Main shaft of an ampoule machine; it turns at 22.5 rpm with a halt in each turn. Positions run along the shaft from the gripper cam's mid-plane, plus toward the reducer.

- Bearing unit, bore 20: -210.3 to -179.3.
- Needle cam, bore 20, 6 mm keyway: -143 to -119.
- Mitre gear, bore 20, 6 mm keyway: -48.9 to -26.3. The mesh pushes it toward plus, and its back face must be held at -26.3.
- Gripper cam, bore 20, 6 mm keyway: -19 to 5.
- Reducer's hollow shaft with torque limiter, bore 18, 6 mm keyway: 31.5 to 124.5. It also carries this end.
- All keys point the same way.
- The limiter slips at 6 N m. In a jam all of it may pass through the gear, 300 N at the teeth's mean radius of 20 mm.
- Open, greased, under a table. 20 a year.

Two bores of 20 and 18 mm set the diameters, so I check that they are enough. With 300 N at the gear, near the middle of a 280 mm span, the bending moment is about 21 N m. That is 31 MPa at the 19 mm circlip groove, with a sag of about 0.08 mm. Both are small.

The shaft is C45 bright bar, 338 mm long: 19.95 mm in diameter up to 31.5, then 17.97. The step there is the shoulder against the limiter. Everything else slides along one plain diameter: gear and needle cam from the bearing unit's end, the gripper cam from the reducer's.

A groove 1.3 wide at -26.3 takes a circlip, which sets the gear's mesh and bears its thrust. Four 6 mm keyways, 3.5 deep, are milled in line, 20, 14, 20 and 32 long. The seats are ground.

The part in FreeCAD (millimetres):

```python
"""Camshaft."""

import math
import FreeCAD as App
import Part
from FreeCAD import Vector

GENEVA_C = 120
CAM_Y = -100
CRANK_X = -math.sqrt(GENEVA_C**2 - CAM_Y**2)
MITRE_BACK = 40
CAMSHAFT_D, CAMSHAFT_END_D, CAMSHAFT_X0, CAMSHAFT_X1 = 20, 18, -213, 125
RIGHT_CHEEK_X = 122
REDUCER_FACE = 36.5
REDUCER_L = 78
REDUCER_X = RIGHT_CHEEK_X - REDUCER_FACE
LIMITER_L = 15
POST_X = -138
RUN = 0.05
SLIP = 0.03
X = Vector(1, 0, 0)
Z = Vector(0, 0, 1)


def section(corners):
    """A half section through the Z axis from (radius, z) corners."""
    points = [Vector(r, 0, z) for r, z in corners]
    return Part.Face(Part.makePolygon(points + points[:1]))


def turned(start, *steps, edge=0.5):
    """A stepped round body along Z: each step is (diameter, the z where it ends). Outer corners are chamfered."""
    corners, z0 = [(0, start)], start
    for k, (d, z1) in enumerate(steps):
        before, after = steps[k - 1][0] if k else 0, steps[k + 1][0] if k + 1 < len(steps) else 0
        low, high = (min(edge, (d - other) / 5) if d - other > 0.9 else 0 for other in (before, after))
        corners += [(d / 2 - low, z0), (d / 2, z0 + low)] if low else [(d / 2, z0)]
        corners += [(d / 2, z1 - high), (d / 2 - high, z1)] if high else [(d / 2, z1)]
        z0 = z1
    return section([*corners, (0, z0)]).revolve(Vector(0, 0, 0), Z, 360)


def groove(d0, d1, z, width):
    corners = [(d0 / 2, z), (d1 / 2, z), (d1 / 2, z + width), (d0 / 2, z + width)]
    return section(corners).revolve(Vector(0, 0, 0), Z, 360)


def shaft_keyway(d, z, width, length, depth):
    """DIN 6885 keyway on the +X side of a shaft along Z."""
    x, r = d / 2 - depth, width / 2
    z0, z1 = z - length / 2 + r, z + length / 2 - r
    a, b, c, e = Vector(x, -r, z0), Vector(x, -r, z1), Vector(x, r, z1), Vector(x, r, z0)
    slot = Part.Wire([
        Part.LineSegment(a, b).toShape(),
        Part.Arc(b, Vector(x, 0, z1 + r), c).toShape(),
        Part.LineSegment(c, e).toShape(),
        Part.Arc(e, Vector(x, 0, z0 - r), a).toShape(),
    ])
    return Part.Face(slot).extrude(X * (depth + 1))


CAM_KEYS = ((POST_X + 7, 20, CAMSHAFT_D), (CRANK_X + 30, 14, CAMSHAFT_D), (-7, 20, CAMSHAFT_D), (REDUCER_X, 32, CAMSHAFT_END_D))  # middle along Z, length, shaft diameter

shaft = turned(CAMSHAFT_X0, (CAMSHAFT_D - RUN, REDUCER_X - REDUCER_L / 2 - LIMITER_L), (CAMSHAFT_END_D - SLIP, CAMSHAFT_X1), edge=1)
shaft = shaft.cut(groove(19, CAMSHAFT_D + 1, CRANK_X + MITRE_BACK, 1.3))  # DIN 471; the ring sets the mitre gear's mesh and takes its thrust
for x, length, d in CAM_KEYS:
    shaft = shaft.cut(shaft_keyway(d, x, 6, length, 3.5))

result = shaft.removeSplitter()
Part.show(result)
```
